- One face of a toy dragon's flapping wing. A mirror-image face is bonded to its flat back, with a 1 mm translucent web between them, half its thickness in each.
- Datum: the wing's pivot axis, with zero at the middle of the socket's 16.3 mm length. Coordinates are (rearward along it, out from it), in mm.
- Web corners: (-11, 76), (-3, 66), (-2, 54), (2, 31), (4, 21), (10, 21), (29, 30), (27, 39.5), (29.5, 55), (30, 66), (37, 83), (38.5, 95), (44.5, 109.5), (14, 95.5).
- The complete wing plugs into a socket 4.7 x 16.3, with its mouth 17 out and its floor 6.2 out. A window in the rear end of the socket spans 6.2 to 9.1 out.
- A parent fits it without tools and can release it.
- Forced by a child, it carries 0.19 N m at the pivot.
- Reach: 135 out at most.
- 200,000 a year.

Plugging in by hand calls for a snap, and the socket's window gives it something to catch. So the frame's foot is a tenon 16 mm wide with a springy prong at its rear edge. The prong is 1.7 mm wide, and a 1.2 mm slit frees it. Its barb stands out 0.85 mm and clicks into the window, where a thin tool can press it back. Passing the mouth bends it by 0.7 mm, about 2.7% strain. That is high for ABS, but the wing is fitted only now and then.

Each face is 2.2 mm thick, so the pair makes 4.4 mm in the 4.7 mm socket. At 0.19 N m the tenon sees about 190 / 42 = 4.5 MPa beside the slit.

A leading spar with rearward fingers leaves most of the web open to view. The web lies in a rebate 0.52 mm deep, with 0.5 mm of play round its edge. The wide spar is hollowed by 0.8 mm on the hidden side to even out the wall. ABS is moulded with the ribs in the cavity and the gate at the tenon.

The model, in build123d:

```python
"""Left wing frame."""

import math
from functools import cache
from build123d import *

SIDE = Plane.YZ
DRAFT, RIB_DRAFT = 3, 0.6
WING_OUTLINE = [(-9, 17.2), (-9, 30, 8), (-14.5, 51, 7), (-32, 66.5, 5), (-14, 84.5, 9), (4, 97.5, 11), (26, 108.5, 10), (52, 118.5, 2),
                (49.5, 109.5, 1.5), (16, 93, 14), (-6.5, 76), (0.5, 69), (18.5, 78.5, 9), (41, 86.5, 1.5),
                (39, 79, 1.5), (1.5, 55.5), (5, 45.5), (32, 58.8, 1.5), (31, 52, 1.5), (5, 32.5), (7, 23.5), (30.5, 33.5, 1.5), (30.5, 26.5, 1.5), (13, 17.2)]
WING_WEB = [(-11, 76), (-3, 66), (-2, 54), (2, 31), (4, 21), (10, 21), (29, 30), (27, 39.5, 6), (29.5, 55),
            (30, 66, 7), (37, 83), (38.5, 95, 7), (44.5, 109.5), (14, 95.5, 12)]
WING_HALF, WEB_THICK = 2.2, 1
SPAR_CORE, SPAR_CORE_DEEP = [(-6, 31, 1), (-12, 52.5, 5), (-26, 66.5, 2), (-15, 77.5, 1), (-13.6, 74.6), (-5.8, 64.6, 3), (-4.6, 53.4, 3), (-0.8, 31, 1)], 0.8
TENON_HALF, TENON_END, PRONG, BARB = 8, 6.6, 1.7, 0.85
SOCKET_TOP = 17


def slope(degrees):
    return math.tan(math.radians(degrees))


def ring(corners, height=0, inset=0, plane=SIDE, rise=0):
    """The corners in space, moved in by inset; rise tips them along v."""
    flat = [Vector(c[0], c[1]) for c in corners]
    ways = [b - a for a, b in zip(flat, flat[1:] + flat[:1])]
    hand = math.copysign(1, sum(p.cross(w).Z for p, w in zip(flat, ways)))
    inward = [Vector(-w.Y, w.X).normalized() * hand for w in ways]
    moved = [p + (inward[k - 1] + inward[k]) * (inset / (1 + inward[k - 1].dot(inward[k]))) for k, p in enumerate(flat)]
    return [plane.origin + plane.x_dir * p.X + plane.y_dir * p.Y + plane.z_dir * (height + rise * p.Y) for p in moved]


def rounding(corners):
    """For each corner, the shares of the side before and the side after that its rounding takes."""
    share = lambda c, other: 0 if len(c) < 3 else 0.5 if c[2] > 0.42 * math.dist(c[:2], other[:2]) else c[2] / math.dist(c[:2], other[:2])
    return [(share(c, corners[k - 1]), share(c, corners[(k + 1) % len(corners)])) for k, c in enumerate(corners)]


def curves(points, shares):
    """The poles of each side and each rounded corner of a ring."""
    poles = []
    for k, b in enumerate(points):
        a, c, (before, after), next_before = points[k - 1], points[(k + 1) % len(points)], shares[k], shares[(k + 1) % len(points)][0]
        if after:
            poles.append([b + (a - b) * before, b, b + (c - b) * after])
        if after + next_before < 0.999:
            poles.append([b + (c - b) * after, c + (b - c) * next_before])
    return poles


def flat_face(poles):
    return Face(Wire([Edge.make_line(*p) if len(p) == 2 else Edge.make_bezier(*p) for p in poles]))


def lofted(spans, shares):
    """A solid whose spans each run from their first ring to their last, steered by the rings between."""
    spans = [[curves(r, shares) for r in span] for span in spans]
    faces = [flat_face(spans[0][0]), flat_face(spans[-1][-1])]
    for net in (net for span in spans for net in zip(*span)):
        straight = len(net) == len(net[0]) == 2
        faces.append(Face(Wire.make_polygon([*net[0], *reversed(net[1])])) if straight else Face.make_bezier_surface(net))
    return Solid(Shell(faces))


def plate(corners, start, end, draft=RIB_DRAFT, inset=0, plane=SIDE):
    """The outline at start, drawn to end and narrowing by the draft."""
    if not draft:
        return Solid.extrude(flat_face(curves(ring(corners, start, inset, plane), rounding(corners))), plane.z_dir * (end - start))
    return lofted([[ring(corners, start, inset, plane), ring(corners, end, inset + abs(end - start) * slope(draft), plane)]], rounding(corners))


def crown(corners, start, end, edge, wall=0, plane=SIDE, rise=0, full=0.75):
    way = math.copysign(1, end - start)
    high, roll = abs(end - start) - wall, max(edge - 0.6 * wall, 0.5 * edge)
    guide = [(0, 0), (full * high, full * high * slope(DRAFT)),
             (high - 0.25 * min(roll, high * (1 - full)), 0.35 * roll + 0.65 * high * slope(DRAFT)), (high, roll + high * slope(DRAFT) / 2)]
    return [ring(corners, start + way * h, wall + i, plane, rise * h / high) for h, i in guide]


def dome(corners, *sizes, **more):
    """A drafted body from start to end whose top rolls in by edge; with wall, the room inside it, open at start."""
    return lofted([crown(corners, *sizes, **more)], rounding(corners))


def frame_pockets():
    """The rebate for the web, and the hollow of the spar."""
    return [plate(WING_WEB, 0, WEB_THICK / 2 + 0.02, 0, -0.5), plate(SPAR_CORE, 0, SPAR_CORE_DEEP, DRAFT)]


@cache
def make_left_wing_frame():
    """The frame on the +x face of either wing. Its catch is let go through a window of the socket."""
    with BuildPart() as frame:
        add(dome(WING_OUTLINE, 0, WING_HALF, 0.6))
        prong = [(TENON_HALF, SOCKET_TOP + 1), (TENON_HALF, TENON_END + 2.4), (TENON_HALF + BARB, TENON_END + 2.4),
                 (TENON_HALF + BARB, TENON_END + 2), (TENON_HALF - 0.3, TENON_END), (TENON_HALF - PRONG, TENON_END), (TENON_HALF - PRONG, SOCKET_TOP + 0.2)]
        tongue = [(TENON_HALF - PRONG - 1.2, SOCKET_TOP + 0.2), (TENON_HALF - PRONG - 1.2, TENON_END, 0.8),
                  (-TENON_HALF, TENON_END, 1), (-TENON_HALF, SOCKET_TOP + 1)]
        add(plate(prong + tongue, 0, WING_HALF, 0))  # the tenon with its catch
        add(frame_pockets(), mode=Mode.SUBTRACT)
    return frame.part


result = make_left_wing_frame()
```
